When a cook tips a jam pan to fill jars, the second hand lifts a fixed grip at the back. Please design that grip.

It sits on the pan's upright outer wall, radius 150.8 mm, on two 5 mm rivets. They are 27 mm below the top of the rim and 15° either side of the pan's centre line. The top 5 mm of the wall carries a bead that reaches out to radius 155. A carrying wire may lie above the rim here: its outer edge is at radius 158 and its underside 22 mm above the rim.

The load is 100 N, up or down, at the middle of the grip. Gloved fingers need 30 mm between there and the rim. Nothing may reach beyond radius 200. Expect steam, splashes of hot jam and the dishwasher. Yearly need: 40,000.

One length of 6.5 mm stainless 304 wire does the whole job: two legs and a half ring of 40 mm radius, bent on a CNC machine. The legs lean out at 45°, which puts the grip 34 mm from the rim, reaching out to radius 186, and clear of the carrying wire.

Each end is flattened cold to a pad 2.6 mm thick, 12.7 wide and 19 long, turned to lie on the wall. The 5.2 mm hole is 14 mm from the pad's end. Above the pad the wire runs on straight before its knee, so the knee passes the bead with 1 mm to spare.

The hole is the weak point. Each leg takes 50 N on a lever of 35.7 mm: 50 × 35.7 × cos 15° / 8.5 mm³ = 203 MPa. Annealed 304 yields at about 210, so the margin is thin until the hardening from flattening is counted. A load test should confirm it.

The part in FreeCAD (millimetres):

```python
"""Helper handle. A half ring on two legs that lean toward -x; the origin lies between their lower ends."""

from math import cos, radians, sin
import FreeCAD as App
import Part
from FreeCAD import Vector

WALL = 0.8
BAND_R = 150
BAND_OUT = BAND_R + WALL
HELPER_D = 6.5
HELPER_SPREAD, HELPER_HOLE = 15, 5.2
HELPER_LEAN, HELPER_LEG = 45, 4.5  # degrees from upright, and the straight between knee and ring
HELPER_KNEE = 8.5
PAD_L, PAD_END = 19, 14  # flattened length, and from its end to the rivet
PAD_T, PAD_W, PAD_RUN = 0.4 * HELPER_D, 1.96 * HELPER_D, 1.2 * HELPER_D
RING_R = (BAND_OUT + HELPER_D / 2) * sin(radians(HELPER_SPREAD))
LEAN_WAY = Vector(-sin(radians(HELPER_LEAN)), 0, cos(radians(HELPER_LEAN)))
KNEE_CHORD = (LEAN_WAY + Vector(0, 0, 1)).normalize() * (2 * HELPER_KNEE * sin(radians(HELPER_LEAN / 2)))

pad = App.Placement(Vector(0, -RING_R, 0), App.Rotation(Vector(0, 0, 1), 180 + HELPER_SPREAD))

root = Vector(0, -RING_R, PAD_L + PAD_RUN)
knee_mid = root + Vector(cos(radians(HELPER_LEAN / 2)) - 1, 0, sin(radians(HELPER_LEAN / 2))) * HELPER_KNEE
knee_end = root + KNEE_CHORD
leg_end = knee_end + LEAN_WAY * HELPER_LEG
ring_mid = leg_end + (LEAN_WAY * sin(radians(45)) + Vector(0, 1 - cos(radians(45)), 0)) * RING_R
ring_top = leg_end + (LEAN_WAY + Vector(0, 1, 0)) * RING_R
path = Part.Wire(
    [
        Part.Arc(root, knee_mid, knee_end).toShape(),
        Part.LineSegment(knee_end, leg_end).toShape(),
        Part.Arc(leg_end, ring_mid, ring_top).toShape(),
    ]
)

# the flattened pad on the band
handle = Part.makeBox(PAD_T, PAD_W, PAD_L, Vector(-HELPER_D / 2, -PAD_W / 2, 0))
handle.Placement = pad

# from the pad to the round rod; the circle's start point sets the rulings
x0, x1 = -HELPER_D / 2, PAD_T - HELPER_D / 2
pad_outline = Part.makePolygon(
    [
        Vector(x0, -PAD_W / 2, PAD_L),
        Vector(x1, -PAD_W / 2, PAD_L),
        Vector(x1, PAD_W / 2, PAD_L),
        Vector(x0, PAD_W / 2, PAD_L),
        Vector(x0, -PAD_W / 2, PAD_L),
    ]
)
pad_outline.Placement = pad
rod_outline = Part.Wire(Part.makeCircle(HELPER_D / 2))
rod_outline.Placement = pad.multiply(
    App.Placement(Vector(0, 0, PAD_L + PAD_RUN), App.Rotation(Vector(0, 0, 1), -45))
)
transition = Part.makeLoft([pad_outline, rod_outline], True, True)

profile = Part.Wire(Part.makeCircle(HELPER_D / 2, Vector(0, 0, PAD_L + PAD_RUN)))
profile.Placement = pad
rod = path.makePipeShell([profile], True, False)

rivet_hole = Part.makeCylinder(HELPER_HOLE / 2, HELPER_D, Vector(0, 0, PAD_END), Vector(-1, 0, 0))
rivet_hole.Placement = pad

handle = handle.fuse(transition).fuse(rod).cut(rivet_hole)

result = handle.fuse(handle.mirror(Vector(0, 0, 0), Vector(0, 1, 0)))
Part.show(result)
```
